An aircraft of up to 25 kg lands on this surface, and bars then push it across on its feet. The part covers one half of a square deck, 1,830 mm a side; the same piece turned by 180 degrees covers the other half.

Datum: the centre of the deck, where a disc 720 mm across and flush with the surface turns. Supports are 40 mm wide profiles with 8 mm slots in their tops:
- along the deck's edges, centred at 895
- across the deck at 395 in front and behind
- along the joint between the halves, outside the disc's opening
- from front to rear, at 395 to the side next to the disc, and at 660 to the side between cross members and edge.

Lifting rings with M10 studs pass through at 660 to the side and 730 to front and rear. Nothing may stand proud where feet slide. Rain must drain through. 24 a year, outdoors.

Sliding feet call for flush screws, and that sets the thickness. An M4 countersink over a 4.8 mm hole is about 2.1 mm deep: it would break through 2 mm sheet, but leaves 0.9 mm in 3 mm. So the sheet is 3 mm 5052, laser-cut, countersunk and powder coated.

It measures 914 × 1,830 mm and stops 1 mm short of the joint. The cut-out is 724 mm across, a gap of 2 mm round the disc. Thirteen screws sit over the slots of the edge profiles and the cross members. Their pattern is symmetrical front to rear, so the turned copy fits as well.

Drains of 6 mm on a 72 mm grid let rain through. They start 60 mm outside the disc's radius. A plain grid would leave eight of them blind: those at 648 to the side and 432 to 648 in front and behind would lie on the profiles centred at 660, whose tops span 640 to 680. So these eight sit one pitch further out, at 720 to the side, where they open clear of the profiles. Two 11 mm holes pass the lifting rings' studs.

CAD program (CadQuery, mm):

```python
"""Deck sheet."""

import math
import cadquery as cq

BOTH = (-1, 1)
CLEAR = {3: 3.4, 4: 4.5, 5: 5.5, 6: 6.6, 8: 9, 10: 11, 12: 13, 14: 15.5}
DECK_HALF = 915
DECK_T = 3
DECK_HOLE = 4.8
PROFILE = 40
BEAM_AT = DECK_HALF - PROFILE / 2
JOIST_AT = 395
DECK_SCREWS = [(BEAM_AT, y) for y in (-840, -440, 0, 440, 840)] + [(x, k * y) for k in BOTH for x, y in ((60, BEAM_AT), (480, BEAM_AT), (100, JOIST_AT), (640, JOIST_AT))]
DRAIN_D = 6
DRAIN_PITCH = 72
EYE_AT = (660, 730)
DISC_D = 720
DISC_GAP = 2


def countersinks(body, m, hole, spots):
    """Through holes for ISO 10642 screws."""
    return body.pushPoints(spots).cskHole(hole, 2 * 1.12 * m, 90)


grid = [(i * DRAIN_PITCH, j * DRAIN_PITCH) for i in range(1, 10) for j in range(-9, 10)]
drains = [(x + DRAIN_PITCH * (abs(x - EYE_AT[0]) < (PROFILE + DRAIN_D) / 2 and abs(y) > JOIST_AT), y) for x, y in grid]  # those over the lifting rings' profiles move out past them
sheet = (
    cq.Workplane("XY", origin=(1, 0, 0))
    .box(DECK_HALF - 1, 2 * DECK_HALF, DECK_T, centered=(False, True, False))
    .edges("|Z")
    .fillet(2)
    .faces(">Z")
    .workplane(origin=(0, 0, 0))
    .hole(DISC_D + 2 * DISC_GAP)
    .pushPoints([p for p in drains if math.hypot(*p) > DISC_D / 2 + 60])
    .hole(DRAIN_D)
    .pushPoints([(EYE_AT[0], k * EYE_AT[1]) for k in BOTH])
    .hole(CLEAR[10])
)
sheet = countersinks(sheet, 4, DECK_HOLE, DECK_SCREWS)

result = sheet
```
